Two 12 mm steel rods keep 200 mm silicon wafers from rising out of place in a spinning cage, and each needs a cover that the wafers may touch; that makes 80 a year. The cover lies between a rear plate and a retainer 228 mm apart, rests in a hoop's saddle that is cut to fit it, and works at 20 to 70 °C in deionised water and nitrogen. Seated wafers have their edges 9 mm from the rod's centre, must run free there, and have to be caught before they rise 2 mm.

Bare steel would chip a wafer's edge, so the rod wears a sleeve of PVDF, which is softer than silicon and clean in pure water. It cannot simply be cut from tube: the bore of extruded tube varies by a tenth of a millimetre or so, as much as the whole grip on the rod. It is drilled and reamed from PVDF bar to 11.9 ± 0.02 mm, then turned outside on a mandrel.

The outside is 15 mm. That leaves about 1.5 mm to the seated wafers, enough to run free, and catches them before the 2 mm limit.

The bore is 11.9 mm on a 12 mm rod. The sleeve is pushed on hot and shrinks tight, so no water creeps underneath. From 20 to 70 °C PVDF grows about 0.06 mm more than steel over this diameter, so some 0.04 mm of the 0.1 mm grip remains when it is warm.

Along its length it grows more: 226 mm × 0.00012 × 50 = 1.4 mm. I therefore cut it to 226 mm, 2 mm shorter than its space. A sleeve of the full 228 mm would push against the retainer in hot gas.

The model, in CadQuery:

```python
"""Rod sleeve. Pushed on hot, it shrinks tight onto its rod and leaves no crevice."""

import cadquery as cq

ROTOR_T = 8
CAGE_L = 220
KEEP_D = 12
SLEEVE_D = 15
SLEEVE_GRIP = 0.1
SLEEVE_GROWTH = 2  # end play

outer = SLEEVE_D
inner = KEEP_D - SLEEVE_GRIP
length = CAGE_L + ROTOR_T - SLEEVE_GROWTH

result = cq.Workplane("XY").circle(outer / 2).circle(inner / 2).extrude(length)
```
